- Closes the inner end of a scrap drawer under a laser cutting machine, so that slag and small cut-outs stay in.
- Heights are from the floor, widths from the drawer's middle.
- The drawer's tray is a trough of 2 mm DC01 sheet. Outside it spans 245 mm to each side and 14 to 116 mm in height, with outer bend radii of 4 mm. Its top edges are folded inward by 15 mm. The trough's end is cut square and open.
- The drawer runs in a channel 500 mm wide, with a roof at 127 mm.
- Load: up to 200 kg of scrap, if all of it falls into one drawer. It slides back when the drawer is pushed home and stops; allow 0.2 g after friction, or 390 N, spread over the face.
- Dry iron dust and slag.
- 600 a year.

The trough is open at its end, so the simplest closure is a flat plate laid on the cut edge. I make it the tray's full outside section, 490 x 102 mm with 4 mm corners. It then ties floor, sides and folded rims together and still passes the channel with 5 mm at each side and 11 mm under the roof. A plate set inside the trough would have to fit closely all round before it could be welded.

The same 2 mm DC01 as the tray welds to it evenly. Taken as a strip held only at the floor, it sees 390 N / (486 x 98 mm) = 0.0082 MPa, which bends it to about 59 MPa. The welded sides lower that, so it needs no flange or bead. It is laser-cut with no bends, welded on and powder coated with the drawer.

The model, in FreeCAD:

```python
"""Drawer end."""

import FreeCAD as App
import Part
from FreeCAD import Vector

SHEET = 2  # thickness, the same as the tray's
TRAY_W = 490
TRAY_Z = (14, 116)

# Upright sheet with its four corners rounded along X
panel = Part.makeBox(SHEET, TRAY_W, TRAY_Z[1] - TRAY_Z[0], Vector(-SHEET, -TRAY_W / 2, TRAY_Z[0]))
corners = [e for e in panel.Edges if e.BoundBox.XLength > SHEET / 2]
result = panel.makeFillet(2 * SHEET, corners)

Part.show(result)
```
